Two data sockets on the back of a splash-proof laboratory meter need one removable cover, 5,000 a year. Take the centre of the 9-pin socket's metal shell as datum: the shell is D-shaped, 16.3 x 7.9 mm overall with 2.5 mm corners and ends that lean 10°, and two threaded posts, 4.75 mm across, stand 12.5 mm either side, ending 1.4 mm short of its front edge. The USB socket's axis is 30 mm to the left, seen from behind the meter, and 0.75 mm lower; its mouth is 8.5 x 7.8 mm, 9 mm deep, and starts 6.2 mm behind the shell's front edge. A neighbouring plug leaves 46 mm free on the USB side, and another 23 mm on the far side. Users pull the cover off by hand, perhaps with wet fingers.

One piece closes both sockets, so neither half gets lost. It is compression moulded in silicone, which stretches over the one shell and squeezes into the other mouth.

A plate of 52 x 14 x 1.5 mm spans the two. Over the 9-pin shell it carries a hood 2 mm deep, with an opening of 15.9 x 7.5 mm that is stretched 0.2 mm a side. The opening is the shell's own D, 0.2 mm smaller all round, with its wide side up, as a right-angle socket on top of its board has it. A plain rounded rectangle would stand up to 0.3 mm clear of the leaning ends near the D's narrow side, where splashes can get in. The hood is 18.7 mm wide, so once stretched it passes between the posts with about 0.6 mm to spare on each side.

The USB peg is 8.2 mm long: 6.2 mm to reach the mouth and 2 mm inside it. At 8.9 x 8.2 mm it is 0.2 mm oversize a side, and it is hollow with 1.2 mm walls so that it gives way easily. A tab 12 mm wide stands 8.5 mm out for the fingers. Two millimetres of grip is little, but holds the pull to an estimated 16 N.

The part in build123d (millimetres):

```python
"""Port cover. The origin is the centre of the 9-pin shell, at its front edge; z points out of the meter and y up.
The USB peg lies toward -x, as the part's x runs opposite to the x in SOCKETS."""

from build123d import *

SOCKETS = {  # x, body (width, depth, height), height of axis, nose and mouth (width, height, corner, length)
    "pH socket": (55, (14.7, 15, 15.5), 8.5, (12.7, 12.7, 0, 8.7), None),  # BNC, 1/2-28 bulkhead thread
    "Reference socket": (37, (8, 12, 10), 6, (6, 6, 0, 5), (2, 2, 0, 10)),  # 2 mm
    "Temperature socket": (22, (12, 11, 5), 2.5, (6, 6, 0, 3), (3.6, 3.6, 0, 14)),  # 3.5 mm jack
    "USB socket": (2, (12, 12.5, 11), 5.5, (12, 11, 0.5, 4), (8.5, 7.8, 1, 9)),  # USB-B
    "Serial socket": (-28, (30.8, 8.5, 12.5), 6.25, (30.8, 12.5, 0.5, 4), None),  # D-sub 9
    "Power socket": (-57, (9, 11, 11), 6.5, (9, 11, 0.5, 3.5), (6.3, 6.3, 0, 10))}  # 5.5 x 2.1 jack
D_SHELL = (16.3, 7.9, 2.5, 6.2)
CUT = Mode.SUBTRACT


def prism(plan, z0, z1, spots=((0, 0),), taper=0, mode=Mode.ADD):
    """A sketch at z0, extruded to z1, narrowed by the draft angle and copied to each spot."""
    with BuildPart() as block:
        extrude(plan, z1 - z0)
        if taper:
            draft([face for face in block.faces() if abs(face.normal_at().Z) < 0.5], Plane.XY, taper if z1 > z0 else -taper)
    with Locations(*[(x, y, z0) for x, y in spots]):
        add(block.part, mode=mode)


def slab(size, corner, z0, z1, *args, **more):
    """Blocks or pockets, with round corners if a radius is given."""
    with BuildSketch() as plan:
        RectangleRounded(*size[:2], corner) if corner else Rectangle(*size[:2])
    prism(plan.sketch, z0, z1, *args, **more)


def grown(size, by):
    return size[0] + 2 * by, size[1] + 2 * by


(usb_x, _, usb_z, _, mouth), (x, _, z, _, _) = SOCKETS["USB socket"], SOCKETS["Serial socket"]
peg, end = [(x - usb_x, usb_z - z)], -D_SHELL[3] - 2
with BuildPart() as cover:  # caps the serial socket and plugs the USB socket
    slab((usb_x - x + 22, 14), 3, 0, 1.5, [((x - usb_x) / 2, 0)])
    slab((12, 3), 1, 1.5, 10, taper=1)  # pull tab
    slab(grown(D_SHELL, 1.2), D_SHELL[2] + 1.2, 0, -2)
    with BuildSketch() as opening:  # the shell's own D, 0.2 smaller all round, wide side up
        (width, height), r = grown(D_SHELL, -0.2), D_SHELL[2] - 0.2
        wide = width / 2 + 0.192 * r  # to the sharp corner; rounding it brings the D back to its overall width
        narrow = wide - 0.176 * height  # the ends lean 10 degrees
        Polygon((-narrow, -height / 2), (narrow, -height / 2), (wide, height / 2), (-wide, height / 2), align=None)
        fillet(opening.vertices(), r)
    extrude(amount=-2, mode=CUT)
    slab(grown(mouth, 0.2), mouth[2] + 0.2, 0, end, peg)
    slab(grown(mouth, -1), 0.5, end, 0, peg, mode=CUT)

result = cover.part
```
